A spring balancer hangs between two pivots behind a robot's shoulder. The turret carries the inner pivot; your part carries the outer one. It may come off for service and must return to the same place.

Coordinates: x forward and z sideways from the swivel axis, y up.
- **Turret roof:** milled flat at y = 340, usable from z = 145 out to its edge at radius 264 about the swivel axis.
- **Pivot:** axis at x −275, y 655. Its pin has a 50 mm body and a 124 mm flange, which seats at z = 395 with six M8 on a 100 circle.
- **Balancer:** it fills the space out to z = 352.5.
- **Also carried:** a hose bracket at z = 395, two M12 at y 562, x −197 and −125; a sling bracket at z = 397, two M12 at y 650, x −165 and −118; and two spare M6 at z = 392, x 7, y 610 and 554.

The balancer pulls 25 kN, shared equally by both pivots, forward and up to 19° above or below level. Make 1,000 a year.

The pivot lies well outboard of the roof that carries it, so the part is a foot, a sloping neck and an upright plate. Ductile iron, sand-cast, gives all three in one piece with bosses where threads are needed. The pattern can leave the sand only sideways, so the ends of foot and neck and the foot's top and underside taper by 1.5° toward the swivel axis; with square faces, up to 122 mm deep, it would tear the mould. On the underside the draft is extra metal: 4 to 7 mm are milled off.

The plate is 30 thick and starts at z = 355, clear of the balancer by 2.5 mm. A boss brings the pin's seat out to 395. The 50 mm bore runs right through boss and plate, so the pin is held over 40 mm.

The pivot's share is 12.5 kN. It both twists and bends the sloping neck, about 167 × 37 mm: some 40 MPa of shear and 30 MPa of bending by estimate, which is low for this iron.

Four M16 screws hold the foot along the roof's rim. Two 12 mm locating pins in the roof, one round and one diamond, set far apart, bring the pivots back into line after each removal. The springs pull about 10 kN even at their slackest. So before the pivot pin or the foot's screws are loosened, the arm is set upright and propped, the balancer is slung, two M12 screws in its lid jack the piston forward, and only then is the rod's pin drawn from the arm, for the balancer's nose would drop without it. Foot, pin seat and bracket threads are machined; the rest stays as cast and is painted.

CAD program (CadQuery, mm):

```python
"""Balancer support."""

import math
import cadquery as cq

J2_OUT, J2_HIGH = 285, 650
ARM_LEAN = 58  # back from upright
STOCK = 3  # on cast faces that are machined
DRAFT = 1.5
LEAD = 0.8  # lead-in chamfer of seats
PITCH = {3: 0.5, 4: 0.7, 5: 0.8, 6: 1, 8: 1.25, 10: 1.5, 12: 1.75, 16: 2, 20: 2.5}
CLEARANCE = {3: 3.4, 4: 4.5, 5: 5.5, 6: 6.6, 8: 9, 10: 11, 12: 13.5, 16: 17.5, 20: 22}
COUNTERBORE = {6: 11, 8: 15, 10: 18, 12: 21, 16: 26}
LINK_DOWEL = (12, 30)  # under the base and the balancer support
TURRET_TOP = 340
SUPPORT_Z = (355, 385)
SUPPORT_FOOT = (-172, 55, 150, 258, 30)  # x from, x to, z from, z to, height; the foot is cast 14 further out, and its top falls with the draft from 2 higher there
TRUNNION = (-275, 655)
BALANCER_Z = 185
TRUNNION_FACE = 210  # each side of the balancer's axis
TRUNNION_BOSS_R = 68
TRUNNION_SEAT_D = 50
TRUNNION_PAD_D = 2 * TRUNNION_BOSS_R - 6
CRANK_R, CRANK_ANGLE = 186, 84  # the rod's pin on the lower arm
BRACKET_THICK = 6


def polar(r, angle, about=(0, 0)):
    return about[0] + r * math.cos(math.radians(angle)), about[1] + r * math.sin(math.radians(angle))


def closed(runs, plane):
    """The wire through arcs (three points each) and corners (one point), joined by lines."""
    wire = plane.moveTo(runs[0][0].x, runs[0][0].y)
    for k, run in enumerate(runs):
        if k:
            wire = wire.lineTo(run[0].x, run[0].y)
        if len(run) == 3:
            wire = wire.threePointArc(run[1], run[2])
    return wire.close()


def outline(points, plane=cq.Workplane("XY")):
    """A sketch drawn anticlockwise through corners (x, y) or (x, y, radius)."""
    runs = []
    for before, corner, after in zip(points[-1:] + points, points, points[1:] + points[:1]):
        p = cq.Vector(*corner[:2])
        if len(corner) == 2:
            runs.append([p])
            continue
        u, v, r = (cq.Vector(*before[:2]) - p).normalized(), (cq.Vector(*after[:2]) - p).normalized(), corner[2]
        half = math.acos(u.dot(v)) / 2
        runs.append([p + u * (r / math.tan(half)), p + (u + v).normalized() * (r / math.sin(half) - r), p + v * (r / math.tan(half))])
    return closed(runs, plane)


def belt(circles):
    """A sketch drawn anticlockwise round circles (x, y, radius); a negative radius is a hollow."""
    normals = []
    for a, b in zip(circles, circles[1:] + circles[:1]):
        normals.append(math.degrees(math.atan2(b[1] - a[1], b[0] - a[0]) - math.acos((a[2] - b[2]) / math.dist(a[:2], b[:2]))))
    runs = []
    for (x, y, r), start, end in zip(circles, normals[-1:] + normals, normals):
        sweep = (end - start) % 360 if r > 0 else -((start - end) % 360)
        runs.append([cq.Vector(*polar(r, start + sweep * k / 2, (x, y))) for k in range(3)])
    return closed(runs, cq.Workplane("XY"))


def pad(sketch, z0, z1, draft, edge=0):
    """Extrudes a sketch from z0 to z1, narrowing by the draft, with its far edge rounded."""
    block = sketch.extrude(abs(z1 - z0), taper=draft)
    if edge:
        block = block.faces(">Z").edges().fillet(edge)
    if z1 < z0:
        block = block.mirror("XY")
    return block.translate((0, 0, z0))


def facing(x=0, y=0, z=0):
    """A workplane on the balancer's side."""
    return cq.Workplane("XY", origin=(x, y, z))


def level(y):
    """A workplane that looks up, along y."""
    return cq.Workplane(cq.Plane(origin=(0, y, 0), xDir=(1, 0, 0), normal=(0, 1, 0)))


x0, x1, z0, z1, high = SUPPORT_FOOT
inner, outer = SUPPORT_Z
face = BALANCER_Z + TRUNNION_FACE

# Casting
plate = belt([(*TRUNNION, TRUNNION_BOSS_R + 3), (-150, 440, 22), (6, 440, 22), (8, 612, 20), (-48, 662, 20), (-165, 718, -42)])
neck = outline([(z0 + 20, TURRET_TOP + 10), (z1 + 12, TURRET_TOP - STOCK - 2), (inner + 5, 421), (inner + 5, 478),
                (z1 - 2, TURRET_TOP + high + 3, 6)], cq.Workplane("ZY", origin=(x1 - 30, 0, 0)))
low, top = TURRET_TOP - STOCK - 4, TURRET_TOP + high + 2  # of the foot's outer end, from which it narrows
boss_high = face + STOCK - (outer - 10)

support = (
    neck.extrude(x1 - 30 - x0)
    .intersect(pad(outline([(x0 + 14, 300), (x1 - 39, 300), (x1 - 39, 500), (x0 + 14, 500)]), outer, z0, DRAFT))  # gives the neck's ends their draft
    .union(pad(outline([(x0, low), (x1, low), (x1, top, 8), (x0, top, 8)]), z1 + 14, z0, DRAFT, edge=3))
    .union(pad(plate, inner, outer, 2, edge=6))
    .union(facing(*TRUNNION, outer - 10)
           .circle(TRUNNION_PAD_D / 2 + boss_high * math.tan(math.radians(2)))
           .extrude(boss_high, taper=2))
    .union(pad(outline([(-225, 640), (-98, 622, 8), (-98, 670, 8), (-160, 672, 20), (-225, 662)]), outer - 8, face + 2, 3, edge=2))
    .union(pad(outline([(-4, 604, 8), (-4, 542, 5), (18, 542, 5), (18, 614, 8), (-42, 672, 6), (-68, 672, 6)]), outer - 8, face - 3, 3, edge=2))
    .union(pad(outline([(-218, 540, 10), (-102, 540, 10), (-102, 592, 10), (-218, 592, 10)]), outer - 8, face, 3, edge=2))
)

# Machined seats
support = (
    support.cut(cq.Workplane("XY").box(240, 8, 146).translate(((x0 + x1) / 2, TURRET_TOP - 4, 218)))
    .cut(facing(*TRUNNION, face).circle(TRUNNION_BOSS_R).extrude(STOCK + 1))
    .copyWorkplane(facing(*TRUNNION, face))
    .cskHole(TRUNNION_SEAT_D, TRUNNION_SEAT_D + 2 * LEAD, 90, depth=41)
)

# Screws and dowels of the foot
support = (
    support.copyWorkplane(level(TURRET_TOP + 27 + 8))
    .polarArray(238, 232.5, 45, 4)
    .cboreHole(CLEARANCE[16], COUNTERBORE[16], 8, depth=27 + 8)
    .copyWorkplane(level(TURRET_TOP))
    .pushPoints([(-118, -204), (35, -172)])
    .circle(LINK_DOWEL[0] / 2)
    .cutBlind(LINK_DOWEL[1] / 2 + 2)
)

# Tapped holes: trunnion cap, turret plate, shipping, spare
pin = polar(CRANK_R, 90 + ARM_LEAN + CRANK_ANGLE, (J2_OUT, J2_HIGH))
rod_angle = math.degrees(math.atan2(pin[1] - TRUNNION[1], pin[0] - TRUNNION[0]))
support = (
    support.copyWorkplane(facing(*TRUNNION, face))
    .polarArray(50, rod_angle, 360, 6)
    .hole(8, 25 - 10 + 5 * PITCH[8])
    .copyWorkplane(facing(z=face))
    .pushPoints([(-197, 562), (-125, 562)])
    .hole(12, 25 - BRACKET_THICK + 5 * PITCH[12])
    .copyWorkplane(facing(z=face + 2))
    .pushPoints([(-165, 650), (-118, 650)])
    .hole(12, 18 + 5 * PITCH[12])
    .copyWorkplane(facing(z=face - 3))
    .pushPoints([(7, 610), (7, 554)])
    .hole(6, 10 + 5 * PITCH[6])
)

result = support
```
